Under each of a drone's six motors is an open housing, 78 mm round with a 35 mm neck that runs 56 mm inboard from the rotor's axis. Air slots in its side walls start 5.5 mm above its lower edge. This cover closes it from below, carries the speed controller on its inner face and helps to cool it. The controller's base is 54 × 30, centred 2 mm outboard of the axis and bonded down with heat-conducting silicone. M3 threads in the housing lie 34 outboard, and 29 inboard at 19 to each side. On four of the six arms a 44 g spray nozzle hangs beneath from two M3 screws, 20 to each side of the axis. Rotor wash and spray strike it; 1,200 are needed a year.

Heat decides the material: the controller sits directly on the cover, and rotor wash passes outside, so a metal plate works as a heat sink where plastic would insulate. I cut it flat by laser from 2 mm 6061-T6, then tumble and anodise it.

It takes the housing's full outline, neck included, so no edge stands out and no gap opens over the walls. Three 3.4 mm holes hold it to the housing, and two more take the nozzle. Those two lie 20 mm from the axis, and the controller's edge is at 15, so an M3 nut 5.5 wide fits beside it. A 4 mm hole drains the housing. It lies 40 mm inboard of the axis, on the neck's centreline, where its edge is 13 mm clear of the controller. In the middle of the cover the bonded controller would close it. On the four spraying arms screws fill the nozzle holes too, and water that comes in by the air slots could then stand 5.5 mm deep round the controller.

All six covers have the nozzle holes. One piece then fits every arm, and a spare can go anywhere.

CAD program (CadQuery, mm):

```python
"""Mount cover."""

import cadquery as cq

CLEAR = {3: 3.4, 4: 4.5, 5: 5.5}  # clearance holes
MOUNT_R = 39
NECK_X = -56
NECK_HALF = 17.5
WAIST_R = 25
COVER_T = 2
COVER_HOLE = 4
COVER_HOLE_X = -40  # drains the housing, clear of the speed controller
COVER_SCREWS = ((34, 0), (-29, 19), (-29, -19))
NOZZLE_SCREW_Y = 20


def mount_plate(thickness):
    return (
        cq.Workplane("XY")
        .circle(MOUNT_R)
        .extrude(thickness)
        .moveTo(NECK_X / 2, 0)
        .rect(-NECK_X, 2 * NECK_HALF)
        .extrude(thickness)
        .edges("|Z")
        .filter(lambda e: NECK_X + 1 < e.Center().x < 0)
        .fillet(WAIST_R)
    )


cover = (
    mount_plate(COVER_T)
    .faces(">Z")
    .workplane(origin=(0, 0, COVER_T))
    .pushPoints([(COVER_HOLE_X, 0)])
    .hole(COVER_HOLE)
    .pushPoints([*COVER_SCREWS, (0, NOZZLE_SCREW_Y), (0, -NOZZLE_SCREW_Y)])
    .hole(CLEAR[3])
)

result = cover
```
